On a probe card, a 60 mm square contact head must come off and return to the same place; this part carries it on the circuit board. From the board's centre and face, M2.5 screws pass 46.2 mm out on both axes, 2 mm dowels stand 3.6 mm high at (±25,43), and a 46 mm square pad block rises 1.2 mm. The head's underside lies at 2.8 mm on a 0.3 mm shim, its 47 mm octagonal guide plate hangs 1.2 mm lower and its face is at 7.5 mm; it has eight M1.6 screws on a ±26.5 mm square (corners and mid-sides), a 2 mm dowel hole at (26.5,8.3), a slot for a 1.5 mm dowel at (−26.5,−8.3) and, to mark its way round, a 0.7 mm index hole in its face at (−28.5,6). The part must slide 0.2 mm each way for alignment before it is fixed for good, let fingers grip the head, hold 13 N of lift and stay inside a 103.6 mm square opening; 100 a year.

The head's height fixes the seat: 2.8 mm less the 0.3 mm shim leaves a 2.5 mm floor. A 48 mm square window in it clears the pad block by 1 mm a side and the octagon by 0.5 mm.

I mill it from 430 stainless. The seat, the M1.6 threads and the two head dowel holes are all cut from the head's side, so they agree. The dowel holes are 0.02 mm under size for a press fit.

The 62.6 mm pocket leaves 1.3 mm round the head, too little for fingers, so four 13 mm wide bays run 8.5 mm further out. A sunk triangle shows which way the head goes in.

For the 0.2 mm slide, the screw holes are 2.9 mm and the board dowels enter 2.4 mm bores, 4 mm deep from below. A 2 mm hole above each bore lets epoxy in after alignment. The body is 101.4 mm square, 1.1 mm clear of its opening, and 5.5 mm thick, which leaves the head 2 mm proud.

The part in build123d (millimetres):

```python
"""Mounting frame."""

from build123d import *

def mirrored(*points):
    """The points and their images in both centre lines."""
    return sorted({(i * x, j * y) for x, y in points for i in (1, -1) for j in (1, -1)})


SMALL = 1.6
RIM = 26.5
HEAD_SCREWS = mirrored((RIM, RIM), (RIM, 0), (0, RIM))
HEAD_PIN_D = 2
KEY_PIN_D = 1.5
HEAD_PIN, KEY_PIN = HEAD_PINS = [(RIM, 8.3), (-RIM, -8.3)]
PRESS = 0.02
FRAME, FRAME_R, FRAME_T, SEAT, BREAK = 101.4, 3, 5.5, 2.5, 0.3
POCKET, POCKET_R = 62.6, 1.3
FINGER_W, FINGER_X, FINGER_Y = 13, 13.7, 39.8
WINDOW = (48, 48, 3.5)
MARK_X, MARK_R, MARK_H = -36.8, 3.7, 0.8
FRAME_SCREWS = mirrored((46.2, 0), (0, 46.2))
FRAME_SEAT_D = 5.2
FRAME_SEAT_H = 1.8
FRAME_PIN_D = 2
FRAME_PINS = [(-25, 43), (25, 43)]
FRAME_M, FRAME_PLAY, FRAME_PIN_ROOM = 2.5, 0.4, 4  # play on screws and dowels, to slide the frame and its head into line with the pad block


def at(points, z):
    return [Pos(x, y, z) for x, y in points]


def drilled(blank, holes):
    """The blank with through holes, given as (diameter, places)."""
    with BuildPart() as piece:
        add(blank)
        for d, places in holes:
            with Locations(places):
                Hole(d / 2)
    return piece.part


def pocket_outline():
    """The head's pocket with its four finger pockets."""
    with BuildSketch() as pocket:
        Rectangle(POCKET, POCKET)
        with Locations(mirrored((FINGER_X, 0))):
            Rectangle(FINGER_W, 2 * FINGER_Y)
        fillet(pocket.vertices(), POCKET_R)
    return pocket.sketch


with BuildPart() as frame:
    with BuildSketch():
        RectangleRounded(FRAME, FRAME, FRAME_R)
        RectangleRounded(*WINDOW, mode=Mode.SUBTRACT)
    extrude(amount=FRAME_T)
    with BuildSketch(Plane.XY.offset(SEAT)):
        add(pocket_outline())
    extrude(amount=FRAME_T, mode=Mode.SUBTRACT)
    with Locations(at(FRAME_SCREWS, FRAME_T)):
        CounterBoreHole((FRAME_M + FRAME_PLAY) / 2, FRAME_SEAT_D / 2, FRAME_SEAT_H)
    chamfer(frame.edges().group_by(Axis.Z)[-1], BREAK)
    with BuildSketch(Plane.XY.offset(FRAME_T)), Locations((MARK_X, 0)):  # shows which way the head goes in
        RegularPolygon(MARK_R, 3, rotation=180)
    extrude(amount=-MARK_H, taper=45, mode=Mode.SUBTRACT)
    with Locations([place * Rot(X=180) for place in at(FRAME_PINS, 0)]):  # filled with epoxy from above
        CounterBoreHole(FRAME_PIN_D / 2, (FRAME_PIN_D + FRAME_PLAY) / 2, FRAME_PIN_ROOM)

result = drilled(frame.part, [(SMALL, HEAD_SCREWS), (HEAD_PIN_D - PRESS, [HEAD_PIN]), (KEY_PIN_D - PRESS, [KEY_PIN])])
```
